Most cables of a robot cell end at two connector blocks, which need an upright at the cell's end. Heights are from the floor. The upright fits in the 50 mm between two side rails and the guard pane outside them; the rails have M6 threads on its centreline, 50 mm above and below 290 and 2,335 mm. The blocks sit on its inner face at 130 and 2,498 mm, and an air coupling on its rear face at 130 mm, each with two M5 screws 42 mm above and below. The outer face takes M6 screws for a neighbouring machine's guard at 450, 860 and 1,200 mm, 20 mm behind the centreline, and the front face a strip with six M5 screws, 8 mm outside the centreline, at 170 mm pitch about 880 mm. A person may push that guard with 450 N; 30 a year are built.

I choose a stock hollow profile in 6063-T6, 50 × 110 mm with 5 mm walls. It fills the gap exactly, gives the connectors a wide face, and needs only sawing, drilling and tapping. Its shallow outside grooves come with the profile, and every hole misses them.

The length is 2,520 mm, from 40 to 2,560 mm above the floor, which reaches past the screws of both blocks. With 450 N midway between the rails, the bending moment is about 230 N m; that gives some 10 MPa and 2 mm of bend.

The four rail screws sit inside the tube and clamp only its inner wall, so tightening can't crush the section. Holes of 13 mm in the outer wall let their 10 mm heads and the key through, and the pane covers them afterwards.

The M5 screws thread directly into the 5 mm wall. The guard's M6 screws carry more and are removed more often, so 9 mm holes take steel rivet nuts.

The model, in CadQuery:

```python
"""Column. It stands along z from its lower end, which is 40 above the floor; +x is its outer face, +y its rear one."""

import cadquery as cq

CLEAR = {3: 3.4, 4: 4.5, 5: 5.5, 6: 6.6, 8: 9, 10: 11, 16: 17.5}
RIVET_NUT = {5: (7, 12), 6: (9, 14)}  # hole and length of the short nuts; only the M6 hole is used here, as this wall of 5 takes a longer nut with a grip of 3 to 6


def both(size):
    return (-size, size)


def row(pitch, count):
    """Places at an even pitch about the middle."""
    return [pitch * (k - (count - 1) / 2) for k in range(count)]


SIDE_RAIL_Z = (290, 2335)
COLUMN_W, COLUMN_D, COLUMN_WALL, COLUMN_Y, COLUMN_Z = 50, 110, 5, 520, (40, 2560)
COLUMN_BOLT = 50
STRIP_X = 8
STRIP_Z = 880
STRIP_SCREWS = row(170, 6)
PLUG_BLOCK_Z = (130, 2498)
PLUG_SCREW = 42
PORT_COLUMN_Y = 540
PORT_SCREW_Z = (450, 860, 1200)


def column_section():
    """Outline and void of the column's profile: one groove in each narrow face, one near each edge of the wide ones."""
    w, d = COLUMN_W / 2, COLUMN_D / 2
    half = [(-w, -d), (-19, -d), (-19, 2 - d), (-13, 2 - d), (-13, -d), (w, -d)]
    half += [c for y in (-40, 34) for c in ((w, y), (w - 2, y), (w - 2, y + 6), (w, y + 6))]
    return (
        cq.Workplane("XY")
        .polyline(half + [(-x, -y) for x, y in half])
        .close()
        .moveTo(0, 0)
        .rect(COLUMN_W - 2 * COLUMN_WALL, COLUMN_D - 2 * COLUMN_WALL)
    )


inner = cq.Workplane("YZ", origin=(-COLUMN_W / 2, 0, 0))
outer = cq.Workplane("YZ", origin=(COLUMN_W / 2, 0, 0))
front = cq.Workplane("XZ", origin=(0, -COLUMN_D / 2, 0))
rear = cq.Workplane("XZ", origin=(0, COLUMN_D / 2, 0))

bolts = [(0, z + dz - COLUMN_Z[0]) for z in SIDE_RAIL_Z for dz in both(COLUMN_BOLT)]

result = (
    column_section()
    .extrude(COLUMN_Z[1] - COLUMN_Z[0])
    .copyWorkplane(inner)
    .pushPoints(bolts)
    .circle(CLEAR[6] / 2)
    .cutBlind(COLUMN_WALL)
    .copyWorkplane(outer)
    .pushPoints(bolts)
    .circle(13 / 2)
    .cutBlind(-COLUMN_WALL)
    .copyWorkplane(outer)
    .pushPoints([(PORT_COLUMN_Y - COLUMN_Y, z - COLUMN_Z[0]) for z in PORT_SCREW_Z])
    .circle(RIVET_NUT[6][0] / 2)
    .cutBlind(-COLUMN_WALL)
    .copyWorkplane(front)
    .pushPoints([(STRIP_X, STRIP_Z + z - COLUMN_Z[0]) for z in STRIP_SCREWS])
    .circle(5 / 2)
    .cutBlind(-COLUMN_WALL)
    .copyWorkplane(inner)
    .pushPoints([(0, z + dz - COLUMN_Z[0]) for z in PLUG_BLOCK_Z for dz in both(PLUG_SCREW)])
    .circle(5 / 2)
    .cutBlind(COLUMN_WALL)
    .copyWorkplane(rear)
    .pushPoints([(0, PLUG_BLOCK_Z[0] + dz - COLUMN_Z[0]) for dz in both(PLUG_SCREW)])
    .circle(5 / 2)
    .cutBlind(COLUMN_WALL)
)
```
